A lift column has two guide rails, each on a machined bar that is screwed to a welded upright. The upright is never quite straight, so we need packing between bar and upright. It must go in while the bar is in place with its screws slackened but not removed.

At each of six heights per rail, two M8 screws pass through the gap, 25 mm either side of the upright's middle. At the top and bottom heights an 8 mm dowel also passes through it, on the middle; it goes in last, after the packing. The bar is 70 mm wide. The upright is 100 mm wide with 10 mm corner radii. The gap is nominally 1 mm and strays between 0.2 and 2 mm. Access is from one side only.

The packing carries the screws' clamping force and up to 2 kN from the guide. The column is dry and dusty inside. Twelve per column makes 3,600 a year.

Because the screws stay in, the shim is a fork. One slot, 9 mm wide, is open at one end and passes both M8 screws as the shim slides in from the side. It ends round at the far screw, so the shim stops in the right place. At the top and bottom heights it also leaves the dowel 0.5 mm on each side.

The blank is 80 x 30 mm. Eighty is the flat width of the upright between its corner radii; a longer shim would only hang over the curves. It also stands out 5 mm on each side of the 70 mm bar, where fingers or pliers can pull it. The prongs and the closed end are all 10.5 mm wide.

About 1,500 mm² lies under the bar, so 2 kN adds only 1.3 MPa to the clamping pressure.

Stainless 304 sheet needs no coating, which would spoil the thickness. Laser cutting gives the same outline from any sheet between 0.2 and 2 mm. The nominal one is 1 mm.

The model, in CadQuery:

```python
"""Seat shim."""

import cadquery as cq

CLEAR = {3: 3.4, 4: 4.5, 5: 5.5, 6: 6.6, 8: 9, 10: 11, 12: 13.5}
SEAT_SCREW_Y = 25
SHIM_W = 30
SHIM_T = 1
UPRIGHT_D = 100
UPRIGHT_T = 5


def make_seat_shim():
    """Shims of 0.2 to 2 take up what the welded frame strays; each is picked to suit its gap, and slides in round its slackened screws."""
    slot = (
        cq.Workplane("XY")
        .center(-SEAT_SCREW_Y - CLEAR[8] / 2 + UPRIGHT_D / 2, 0)
        .slot2D(UPRIGHT_D, CLEAR[8])
        .extrude(SHIM_T)
    )
    return (
        cq.Workplane("XY")
        .box(UPRIGHT_D - 4 * UPRIGHT_T, SHIM_W, SHIM_T, centered=(True, True, False))
        .edges("|Z")
        .fillet(2)
        .cut(slot)
    )


result = make_seat_shim()
```
